Two screw caps on a crop sprayer's tank, one on the vent and one under the sump, each need a seal, which makes 600 a year. In the cap it lies against a flat ring from 39 to 52.8 mm in diameter, and has to stay there when the cap is off, held by a groove 55 mm in diameter and 2.2 mm high behind a 52.8 mm opening; the neck presses on it with a raised bead 47 mm in diameter and 0.8 mm wide, leaving 1.6 mm between bead and cap. It holds back 0.05 bar of pesticide, solvent and wash water, and is opened often by hand.

FKM rubber stands up to the solvents in crop sprays, which swell many other rubbers. A flat ring is all that the seat asks for, so it is cut from sheet on a steel-rule die.

The sheet is 2 mm thick. Closed to 1.6 mm it is squeezed by 20% under the bead, plenty for 0.05 bar, and only on a 0.8 mm wide line, so the cap still closes by hand.

The outside is 54.4 mm. That is 1.6 mm more than the opening, so the ring must be flexed to go in and won't drop out, yet it lies loose in the 55 mm groove without buckling. The bore is 40 mm, just outside the flat's inner edge. The bead then lands near the middle of the ring, with about 3 mm of rubber on either side.

The model, in CadQuery:

```python
"""Small seal."""

import cadquery as cq

NECK_D = 56

SEAL_T = 2
SEAL_RIM = 1.6
bore = NECK_D - 16
d = NECK_D - SEAL_RIM

result = cq.Workplane("XY").circle(d / 2).circle(bore / 2).extrude(SEAL_T)
```
